- An orange round cap that forms the right ear of a toy robot's head.
- Datum: the ear's axis and the flat seat on the head, about 8 mm across, on a boss 10 mm across.
- A 3.1 mm hole runs through the seat's wall, which is 1.5 mm thick. Behind it is a pocket about 6.9 mm across and more than 4 mm deep.
- The head's front and back halves meet in a plane through the ear's axis, so hole and pocket are open until the head is closed.
- It is small enough to swallow. It must stay on at a straight pull of 69 N, without relying on adhesive.
- Its angle about the axis is free.
- 200,000 a year, for indoor play.

Since the head closes around the ear's axis, the cap can be trapped instead of stuck on. A 3 mm neck lies in the hole, and a 5.2 mm flange sits behind the 1.5 mm wall with 0.05 mm of play.

At 69 N the neck sees 69 / 7.1 = 10 MPa. The flange, just over 1 mm thick, shears at 69 / 9.9 = 7 MPa. ABS yields near 42, so it is strong enough, and it is moulded in orange with no paint to wear off.

The cap is 7.8 mm across and 2.5 high with a rounded edge, and stays within the boss. The gap behind the flange would lock in a mould that opened along the axis, so the mould parts through the axis. The two grooves on the face, 0.6 mm wide and at most 0.4 deep at the middle and 0.26 beside it, run in the opening direction and need no slide.

Nothing stops the cap from being turned by hand, which the brief allows.

The part in build123d (millimetres):

```python
"""Ear cap. About its own axis from the helmet's boss; the flange on its peg lies inside."""

import cmath
import math
from build123d import *

DRAFT = 1.0
GROOVE = 0.6
EAR_CAP_D = 7.8
EAR_PEG_D = 3
EAR_CAP_H = 2.5
EAR_GROOVES = (-0.2, 1.4)
EAR_FLANGE_D = 5.2


def spot(axis, u, v, w):
    """The point (u, v) of an outline that is seen along that axis, at depth w."""
    return Vector({"x": (w, u, v), "y": (u, w, v), "z": (u, v, w)}[axis])


def outline(axis, points, w, grow=0.0):
    """The closed wire through the points at depth w, offset outward by grow."""
    corners = [complex(*p[:2]) for p in points]
    sense = math.copysign(1, sum((a.conjugate() * b).imag for a, b in zip(corners, corners[1:] + corners[:1])))
    runs = []
    for k, corner in enumerate(corners):
        come, go = corner - corners[k - 1], corners[(k + 1) % len(corners)] - corner
        come, go = come / abs(come), go / abs(go)
        turn = cmath.phase(go / come)
        corner += -1j * sense * grow * (come + go) / (1 + math.cos(turn))
        run = [corner]
        if len(points[k]) > 2 and points[k][2]:
            radius = max(points[k][2] + grow * sense * math.copysign(1, turn), 0.1)
            reach, inward = radius * math.tan(abs(turn) / 2), (go - come) / abs(go - come)
            run = [corner - come * reach, corner + inward * radius * (1 / math.cos(turn / 2) - 1), corner + go * reach]
        runs.append([spot(axis, p.real, p.imag, w) for p in run])
    edges = []
    for run, following in zip(runs, runs[1:] + runs[:1]):
        if len(run) == 3:
            edges.append(Edge.make_three_point_arc(*run))
        edges.append(Edge.make_line(run[-1], following[0]))
    return Wire(edges)


def profile(points):
    """A sketch of an outline."""
    return Face(outline("z", points, 0))


def capped(wall, crown):
    """A solid with straight sides through the first wires, and a rounded edge through the others."""
    sides, edge = Solid.make_loft(wall, ruled=True), Solid.make_loft([wall[-1], *crown])
    joint = Face(wall[-1]).center()
    faces = [face for solid in (sides, edge) for face in solid.faces().sort_by(lambda f: (f.center() - joint).length)[1:]]
    return Solid(Shell(faces)).fix()


def slab(axis, points, w0, w1, draft=DRAFT, edge=0.0, grow=0.0):
    """The outline raised from w0 to w1. It narrows by the draft (widens, if that is negative), and its far edge is eased."""
    way, lean = math.copysign(1, w1 - w0), math.tan(math.radians(draft)) * abs(w1 - w0)
    if not lean and not edge:
        return Solid.extrude(Face(outline(axis, points, w0, grow)), spot(axis, 0, 0, w1 - w0))
    steps = [(1, 0), (0.3, 0.3), (0, 1)] if edge > 0.45 else [(1, 0), (0, 1)] if edge else [(0, 0)]
    wires = [outline(axis, points, w0, grow), *(outline(axis, points, w1 - way * edge * down, grow - lean - edge * inward) for down, inward in steps)]
    return capped(wires[:2], wires[2:]) if edge > 0.45 else Solid.make_loft(wires, ruled=True)


def lines(axis, paths, w0, w1, width=GROOVE):
    """Narrow blades along open paths, for panel lines."""
    blades = []
    for path in paths:
        points = [complex(*p) for p in path]
        ways = [(b - a) / abs(b - a) for a, b in zip(points, points[1:])]
        across = [1j * width / 2 * (a + b) / (1 + (b / a).real) for a, b in zip(ways[:1] + ways, ways + ways[-1:])]
        edge = [p + n for p, n in zip(points, across)] + [p - n for p, n in zip(points, across)][::-1]
        blades.append(slab(axis, [(p.real, p.imag) for p in edge], w0, w1, 0))
    return blades


flange, neck, cap = EAR_FLANGE_D / 2, EAR_PEG_D / 2, EAR_CAP_D / 2
with BuildPart() as ear:
    with BuildSketch(Plane.XZ):
        add(profile([(0, -2.7), (flange, -2.6), (flange, -1.55), (neck, -1.55), (neck, 0), (cap, 0.05), (cap, EAR_CAP_H - 0.5, 1.5), (0, EAR_CAP_H)]))
    revolve(axis=Axis.Z)
    add(lines("z", [[(-cap, y), (cap, y)] for y in EAR_GROOVES], EAR_CAP_H - 0.4, EAR_CAP_H), mode=Mode.SUBTRACT)

result = ear.part
```
